A tiny racing quadcopter needs a cover that holds its camera and video antenna and lets the owner set the camera between 15 and 45 degrees upward with a screwdriver. Take the craft's centre at the level of its four post tops as datum. The posts, 2.3 mm thick (the front one 2.5) and tapped by M1.4 screws with 3.9 mm washer heads, stand 18.4 mm to the front, rear, left and right; on all but the front one a rubber grommet, 0.1 mm proud, must be held down. At 25 degrees of tilt the lens front is 14.7 mm ahead and 17.2 mm up; the barrel is 9.6 mm across and 3.6 long, and a 10 mm square holder begins 6.8 mm behind its front. The antenna's base, 5.3 mm across and 10 long, starts 0.8 mm behind the datum and 13.4 mm up, and rises rearward at 26.5 degrees. Keep clear of 31 mm propellers centred at (±23, ±23) mm. We build 60,000 craft a year.

Setting the tilt by bending the cover itself saves a hinge, so the material must flex without cracking: polypropylene, injection moulded, with straps 0.8 to 1 mm thick.

The lens ring's bore is about 0.2 mm under the barrel and grips it by stretching; the holder's square face stops against its back. The bore tapers, so a slide can leave along the lens axis. A 5.1 mm eye grips the antenna in the same way.

Two long side legs end in eyes, each with a shallow cone underneath that centres it on its post and a rim that presses the grommet. The rear strap has five 1.65 mm holes at 3.4 mm, about 7 degrees each, from 19 to 47. The front tongue has a slot 1.45 mm wide, so that some of it still bears on the post beside the M1.4 screw. The range thus misses 15 degrees: forcing it there would overstrain the tongue.

A round web joins tongue and legs, and a raised bead runs round the scallops that clear the lens's view.

CAD program (CadQuery, mm):

```python
"""Canopy. The origin is the front of the lens, with y back along the lens axis and z up, square to it.
POST_TOP, LENS_AT and MAST_AT are in the craft's frame, with heights from the floor, 14.3 under the post tops."""

import math
import cadquery as cq

BOARD_PITCH = 26                # whoop board mount 26 x 26, turned 45 degrees
POST_AT = BOARD_PITCH / math.sqrt(2)
DRAFT = 1
POST_D = 2.3
POST_TOP = 14.3
LENS_AT = (0, -14.7, 31.5)
TILT = 25
LENS_D = 9.6
CANOPY_T, COWL_BACK, SPAR_AT = 0.9, 6.8, 5.9
STRETCH, MAST_GRIP = 0.2, 0.2       # on diameter: how far the lens barrel stretches its ring, and the antenna its eye
COWL = [(-1, 5.5, 5.55, 5.5, 2), (1, 5.6, 5.9, 5.6, 2.2), (3, 5.8, 6.9, 5.7, 2.5), (5, 6.05, 8.6, 5.8, 2.9), (COWL_BACK, 6.3, 10.1, 5.9, 3.2)]
SCALLOP = [(-1.3, 4.3), (-0.4, 3.1), (1.3, 1.5), (2.7, -0.3), (2.7, -2.2), (1.3, -3.9), (0.2, -5), (-0.1, -6.5)]
BEAD_W, BEAD_H = 0.8, 0.2           # the raised lip round the scallops
WEB_AT, WEB_R = (4.15, -8.4), 2.1   # the round blend between tongue and leg
BROW_WINDOW = [(-1.8, 0.9), (1.8, 0.9), (2.5, 4.7), (-2.5, 4.7)]
TOP_WINDOW_W, TOP_WINDOW_END = 5.8, 10.9
SADDLE_AT, SADDLE_SLOPE = (0, 4.9, 6.4), 22       # the cross bar between the two windows
EYE_D, EYE_HOLE, SLOT_W, SLOT_TOP = 4.2, 1.65, 1.45, -8
EYE_CUP = 0.25                      # a cone under each side eye centres it on its post
STRAP_W, STRAP_END, STRAP_PITCH, STRAP_HOLES = 4.6, 6.4, 3.4, 5
EYE_Z = POST_TOP + CANOPY_T / 2
LENS = cq.Location(LENS_AT, (1, 0, 0), -TILT)


def on_posts(x, y):
    """A point of the craft's plan, half a strap above the posts, in the canopy's frame."""
    return (LENS.inverse * cq.Location((x, y, EYE_Z))).toTuple()[0]


BACK = [(0, 1.4, 5.2, 9, 1, 2.4), (0, 3.7, 7.5, 10.4, 1, 2.2), (0, 6.2, 9.7, 10.4, 1, 1.6), (0, 9.1, 11.3, 9.6, 1, 1.1), (0, 12, 11.6, 8.8, 0.9, 0.7), (0, 14.9, 10.4, 8.6, 0.9, 0.4),
        (0, 17.4, 7.8, 8.4, 0.9, 0.3), (0, 19.9, 4.5, 7.4, 0.9, 0.2), (0, 22.8, 1, 5.4, 0.9, 0.1), (0, 26.2, -1.5, 4.7, 0.9, 0), (0, 29.8, -2.6, STRAP_W, 0.9, 0), (0, 33.3, -2.5, STRAP_W, 0.9, 0),
        *[(*on_posts(0, POST_AT + past), STRAP_W, CANOPY_T, 0) for past in (-1.6, 2, STRAP_END + 0.4)]]
LEG = [(4.6, SPAR_AT, 4.6, 1.4, 1, 0.1), (5.5, SPAR_AT, 1.1, 2.4, 1, 0.2), (6, SPAR_AT, -2.4, 2.9, 1, 0.25), (6.8, SPAR_AT, -5.8, 2.8, 1, 0.25), (7.8, SPAR_AT + 0.1, -8.7, 2.5, 0.95, 0.15), (8.8, 6.7, -10.6, 2.3, 0.9, 0.05),
       (10, 8.2, -11.4, 2.3, 0.9, 0), (12.3, 12, -11.1, 2.4, 0.85, 0), (15.1, 16.4, -10.4, 3, 0.8, 0), (*on_posts(POST_AT - 1.6, -1.9), 3.9, 0.8, 0), (*on_posts(POST_AT - 0.2, -0.2), 3.6, 0.8, 0)]
TONGUE = [(0, SPAR_AT + 0.2, -4.1, 6.4, 1, 0), (0, SPAR_AT + 0.1, -7.8, 4.6, 0.9, 0), (0, SPAR_AT - 0.05, -10.9, 4.2, 0.9, 0), (0, SPAR_AT - 0.25, -13.5, 4, 0.9, 0), (0, 5.4, -15.5, 4, 0.9, 0),
          *[(*on_posts(0, -POST_AT - past), 4, CANOPY_T, 0) for past in (-0.7, 0.8, EYE_D / 2 + 0.4)]]
MAST_AT = (0, 0.8, 27.7)
MAST_ANGLE = 26.5
MAST_BASE_D = 5.3
MAST_BASE_L = 10
MAST = cq.Location(MAST_AT, (1, 0, 0), MAST_ANGLE - 90)


def rounded_strip(upper, lower):
    """A closed section: two curves through points, head to tail, joined by round edges."""
    a, b = (cq.Edge.makeSpline(points, parameters=list(range(5))) for points in (upper, lower))
    def rim(p, q):
        start, end = p.endPoint(), q.startPoint()
        reach = 0.55 * (start - end).Length
        return cq.Edge.makeBezier([start, start + p.tangentAt(1) * reach, end - q.tangentAt(0) * reach, end])
    return cq.Wire.assembleEdges([a, rim(a, b), b, rim(b, a)])


def stations(rows, step=1.3):
    """Even steps along a strap: the plane of each cross section, and width, thickness and droop there."""
    points = [cq.Vector(*row[:3]) for row in rows]
    runs = [0]
    for a, b in zip(points, points[1:]):
        runs.append(runs[-1] + (b - a).Length)
    spine = cq.Edge.makeSpline(points, parameters=runs)
    sizes = cq.Edge.makeSpline([cq.Vector(row[3], row[4], row[5] + run) for row, run in zip(rows, runs)], parameters=runs)
    count, out = round(runs[-1] / step), []
    for k in range(count + 1):
        run = runs[-1] * k / count
        centre, size = (curve.positionAt(run, mode="parameter") for curve in (spine, sizes))
        way = spine.tangentAt(run, mode="parameter")
        out.append((cq.Plane(centre, (1, 0, 0), (0, -way.y, -way.z)), size.x, size.y, max(size.z - run, 0)))
    return out


def strap_section(plane, width, thick, droop):
    """A strip with round edges, arched by its droop."""
    half = width / 2 - thick * 0.4
    def at(x, y):
        lean = cq.Vector(2 * droop * x / (width / 2) ** 2, 1, 0).normalized()
        return plane.toWorldCoords(cq.Vector(x, -droop * (2 * x / width) ** 2, 0) + lean * y)
    return rounded_strip(*([at(way * half * k / 2, way * thick / 2) for k in range(-2, 3)] for way in (1, -1)))


def strap(rows):
    return cq.Workplane(obj=cq.Solid.makeLoft([strap_section(*station) for station in stations(rows)]))


def cowl_section(y, half, top, bottom, fullness):
    points = []
    for k in range(24):
        c, s = math.cos(math.radians(15 * k - 90)), math.sin(math.radians(15 * k - 90))
        n = fullness if s > 0 else 2
        r = (abs(c / half) ** n + abs(s / (top if s > 0 else bottom)) ** n) ** (-1 / n)
        points.append(cq.Vector(r * c, y, r * s))
    return cq.Wire.assembleEdges([cq.Edge.makeSpline(points, periodic=True, parameters=list(range(25)))])


def scallop(reach):
    """What the sides of the cowl leave open for the lens's wide view, drawn in the YZ plane."""
    return (
        cq.Workplane("YZ")
        .moveTo(*SCALLOP[0])
        .spline(SCALLOP[1:], includeCurrent=True)
        .lineTo(-reach, SCALLOP[-1][1])
        .lineTo(-reach, SCALLOP[0][1])
        .close()
        .extrude(LENS_D, both=True)
    )


def round_end(tip, width, turn, depth):
    """What is cut from a strap to round its end."""
    r = width / 2 + 0.15
    return (
        cq.Workplane()
        .moveTo(0, 0.5 - r + width / 2)
        .rect(2 * width, width)
        .extrude(depth, both=True)
        .cut(cq.Workplane().moveTo(0, -r).circle(r).extrude(depth, both=True))
        .rotate((0, 0, 0), (0, 0, 1), turn)
        .translate(tip)
    )


def lens_seat():
    """The drafted bore that grips the lens barrel, and closes again behind it."""
    return cq.Solid.makeCone(
        (LENS_D - STRETCH) / 2 + 0.03, (LENS_D - STRETCH) / 2 - 0.06, COWL_BACK + 2.1,
        cq.Vector(0, -2, 0), cq.Vector(0, 1, 0),
    )


def strap_holes():
    """The row of holes in the rear strap, at 25 degrees one behind the screw, one on it and three ahead; each stands square to the strap."""
    spine = cq.Edge.makeSpline([station[0].origin for station in stations(BACK)])
    length = spine.Length()
    first = length - STRAP_END - 0.4 + STRAP_PITCH
    holes = []
    for k in range(STRAP_HOLES):
        run = (first - k * STRAP_PITCH) / length
        way = spine.tangentAt(run)
        holes.append(cq.Location(spine.positionAt(run), cq.Vector(1, 0, 0), math.degrees(math.atan2(way.z, way.y))))
    return holes


def side_eye():
    """The left leg's eye, with z along its screw."""
    return cq.Location(on_posts(POST_AT, 0), (1, 0, 0), TILT)


def cowl(grown=0):
    return cq.Workplane(obj=cq.Solid.makeLoft(
        [cowl_section(y, half + grown, top + grown, bottom + grown, fullness) for y, half, top, bottom, fullness in COWL]
    ))


def web():
    """The blend from the tongue to the left leg, drawn in the XZ plane."""
    x, z = WEB_AT
    return (
        cq.Workplane("XZ", origin=(0, SPAR_AT, 0))
        .polyline([(x - WEB_R - 0.4, z + 0.5), (x + WEB_R + 1, z + 0.5), (x + WEB_R - 0.5, -2), (x - WEB_R - 0.4, -2)])
        .close()
        .extrude(0.35, both=True)
        .cut(cq.Workplane("XZ", origin=(0, SPAR_AT, 0)).moveTo(x, z).circle(WEB_R).extrude(0.35, both=True))
    )


def eye():
    return (
        cq.Workplane(origin=(0, 0, CANOPY_T / 2))
        .circle(EYE_D / 2)
        .extrude(-(CANOPY_T + EYE_CUP))
        .edges("%CIRCLE")
        .fillet(0.3)
    )


def make_back():
    back = strap(BACK).cut(round_end(on_posts(0, POST_AT + STRAP_END), STRAP_W, 0, 3))
    for hole in strap_holes():
        back = back.cut(cq.Workplane(cq.Plane(hole)).circle(EYE_HOLE / 2).extrude(2, both=True))
    mast = cq.Workplane(cq.Plane(LENS.inverse * MAST)).circle((MAST_BASE_D - MAST_GRIP) / 2).extrude(MAST_BASE_L)
    return back.cut(mast)


def make_leg():
    cup = cq.Solid.makeCone(POST_D / 2 + 0.4, POST_D / 2 + 0.02, 2 * EYE_CUP, cq.Vector(0, 0, -CANOPY_T / 2 - 2 * EYE_CUP), cq.Vector(0, 0, 1))
    return (
        strap(LEG)
        .union(web())
        .union(cq.Workplane(obj=eye().val().moved(side_eye())))
        .cut(cq.Workplane(cq.Plane(side_eye())).circle(EYE_HOLE / 2).extrude(2, both=True))
        .cut(cq.Workplane(obj=cup.moved(side_eye())))
    )


def make_tongue():
    screw = cq.Vector(*on_posts(0, -POST_AT))
    slot = (
        cq.Workplane(origin=(0, screw.y + 1.95, SLOT_TOP))
        .slot2D(4.5 + SLOT_W, SLOT_W, 90)
        .extrude(-12)
    )
    # seat for the screw's washer head
    seat = cq.Solid.makeCone(EYE_D / 2 - 0.05, EYE_D / 2 + 0.3, 1, cq.Vector(0, 0, CANOPY_T / 2), cq.Vector(0, 0, 1))
    return (
        strap(TONGUE)
        .cut(round_end(on_posts(0, -POST_AT - EYE_D / 2), TONGUE[-1][3], 180, 2))
        .cut(slot)
        .cut(cq.Workplane(obj=seat.moved(cq.Location(screw, cq.Vector(1, 0, 0), TILT))))
    )


def top_window():
    length = TOP_WINDOW_END - COWL_BACK + 0.2
    window = cq.Sketch().rect(TOP_WINDOW_W, length).vertices(">Y").fillet(TOP_WINDOW_W / 2 - 0.6)
    return (
        cq.Workplane(origin=(0, TOP_WINDOW_END - length / 2, SADDLE_AT[2]))
        .placeSketch(window)
        .extrude(8, taper=-DRAFT)
    )


def saddle_cut():
    top, height = (TOP_WINDOW_W - 0.3) / 2, 6
    bottom = top - height * math.tan(math.radians(3 * DRAFT))
    saddle = (
        cq.Sketch()
        .polygon([(-bottom, 0), (bottom, 0), (top, height), (-top, height), (-bottom, 0)])
        .vertices("<Y")
        .fillet(1.2)
    )
    slope = math.radians(SADDLE_SLOPE)
    plane = cq.Plane(SADDLE_AT, (1, 0, 0), (0, -math.cos(slope), -math.sin(slope)))
    return cq.Workplane(plane).placeSketch(saddle).extrude(4, both=True)


def brow_window():
    brow = cq.Sketch().polygon([*BROW_WINDOW, BROW_WINDOW[0]]).vertices().fillet(0.4)
    return cq.Workplane().placeSketch(brow).extrude(10, taper=-DRAFT)


def make_canopy():
    leg = make_leg()
    bead = cowl(BEAD_H).intersect(scallop(3).translate((0, BEAD_W, 0)))
    return (
        cowl()
        .union(bead)
        .cut(scallop(3))
        .union(make_back())
        .union(leg)
        .union(leg.mirror("YZ"))
        .union(make_tongue())
        .cut(cq.Workplane(obj=lens_seat()))
        .cut(top_window())
        .cut(saddle_cut())
        .cut(brow_window())
    )


result = make_canopy()
```
